Housing for the control board on top of a dispenser's stepper motor. The tool rides on a robot arm, gets knocked, and must keep spray out to IP65.

Heights are from the motor's shoulder, on the motor's axis; front is −y, right is +x.
- Motor end bell: 38 mm square with R4 corners, 8 high, M3 threads on a 31 mm square in its top. A gasket there is squeezed to 1.35 mm. Shaft magnet on the axis; wires rise at x = −14.
- Board: 38 mm square with R4 corners, underside at 16.35, on 5 mm spacers screwed into the motor.
- Lid: rests above 40 on a gasket, with a 38.8 mm square spigot, corners R4.5. Two M3 countersunk screws enter it from front and back at height 35. A tongue, 4.3 wide and 0.8 thick, hangs flush with the right face down to 35.5.
- M8 receptacle, right face, height 28, fitted from inside, with a flat 3.5 below its axis.
- Ø3 light pipe, front, x = −7.5, height 18.
- Outside flush with a 43 mm square column, corners bevelled 4 mm.
- 250 units yearly.

Knocks and IP65 point to one closed metal tube without seams. At 250 a year it is milled from square 6061-T6 bar, from both ends and one side, and anodised. The small side holes are drilled in a jig.

The walls are 2 mm, which leaves a 39 mm square room for the 38 mm board. Corners of R4.5 suit a cutter that reaches down the pocket and still leave about 1.9 mm behind the outer bevels.

A 2 mm web at 9.35 mm divides the room. The board's spacers pass through its four Ø3.4 holes into the motor and so clamp the cover down on the bell's gasket; no outside screws are needed. Its Ø33 opening lets the board see the magnet and passes the wires.

The receptacle's hole has a flat, so the connector can't turn when the lead is tightened. The slot for the lid's tongue is only 0.9 mm deep: it keys the lid one way round and leaves 1.1 mm of rim for the gasket behind it.

The part in CadQuery (millimetres):

```python
"""Cover."""

import math

import cadquery as cq

SQUARE, BEVEL = 43, 4  # section of the pump column
CLEAR = {3: 3.4, 6: 6.6}  # clearance holes
MOTOR_PITCH = 31
BELL_H = 8
COVER_H, COVER_WALL, COVER_CORNER_R = 40, 2, 4.5
COVER_ROOM = SQUARE - 2 * COVER_WALL
GASKET_SET = 1.35
WEB_Z, WEB_T, WEB_BORE = BELL_H + GASKET_SET, 2, 33
SOCKET_Z, SOCKET_D, SOCKET_PLAY = 28, 8, 0.05  # M8 x 1 receptacle
SOCKET_FLAT = 3.5  # from the axis; keeps the receptacle from turning
SLOT_W = 4.5
SLOT_Z = 34.2
SLOT_DEPTH, SLOT_R = 0.9, 1.6  # blind, so that the gasket runs on behind it
LAMP_X = -7.5
LAMP_Z = 18
LAMP_D = 3
LID_SCREW_Z = 35
COUNTERSINK_D = 6.8


def cover_room(z, height):
    return (
        cq.Workplane("XY", origin=(0, 0, z))
        .rect(COVER_ROOM, COVER_ROOM)
        .extrude(height)
        .edges("|Z")
        .fillet(COVER_CORNER_R)
    )


def slot():
    height = COVER_H - SLOT_Z + 2 * SLOT_R
    return (
        cq.Workplane("YZ", origin=(SQUARE / 2, 0, SLOT_Z + height / 2))
        .rect(SLOT_W, height)
        .extrude(-SLOT_DEPTH)
        .edges("|X")
        .fillet(SLOT_R)
    )


def socket(play=0):
    """Opening for the receptacle's thread, with its flat toward the bottom."""
    radius, flat = SOCKET_D / 2 + play, SOCKET_FLAT + play
    half = math.sqrt(radius**2 - flat**2)
    return (
        cq.Workplane("YZ", origin=(SQUARE / 2, 0, SOCKET_Z))
        .moveTo(-half, -flat)
        .threePointArc((0, radius), (half, -flat))
        .close()
        .extrude(-COVER_WALL)
    )


top = cq.Workplane("XY", origin=(0, 0, COVER_H))
front = cq.Workplane("XZ", origin=(0, -SQUARE / 2, 0))

cover = (
    cq.Workplane("XY")
    .rect(SQUARE, SQUARE)
    .extrude(COVER_H)
    .edges("|Z")
    .chamfer(BEVEL)
    # Room for the motor's bell below the web, for the board above it
    .cut(cover_room(0, WEB_Z))
    .cut(cover_room(WEB_Z + WEB_T, COVER_H))
    .copyWorkplane(top)
    .hole(WEB_BORE)
    .copyWorkplane(top)
    .rarray(MOTOR_PITCH, MOTOR_PITCH, 2, 2)
    .hole(CLEAR[3])
    .cut(socket(SOCKET_PLAY))
    # The lid's tongue lies in this slot and keys the lid one way round
    .cut(slot())
    .copyWorkplane(front)
    .pushPoints([(LAMP_X, LAMP_Z)])
    .hole(LAMP_D, COVER_WALL)
)
for side in (-1, 1):
    face = cq.Plane((0, side * SQUARE / 2, LID_SCREW_Z), (1, 0, 0), (0, side, 0))
    cover = cover.copyWorkplane(cq.Workplane(face)).cskHole(CLEAR[3], COUNTERSINK_D, 90, COVER_WALL)

result = cover
```
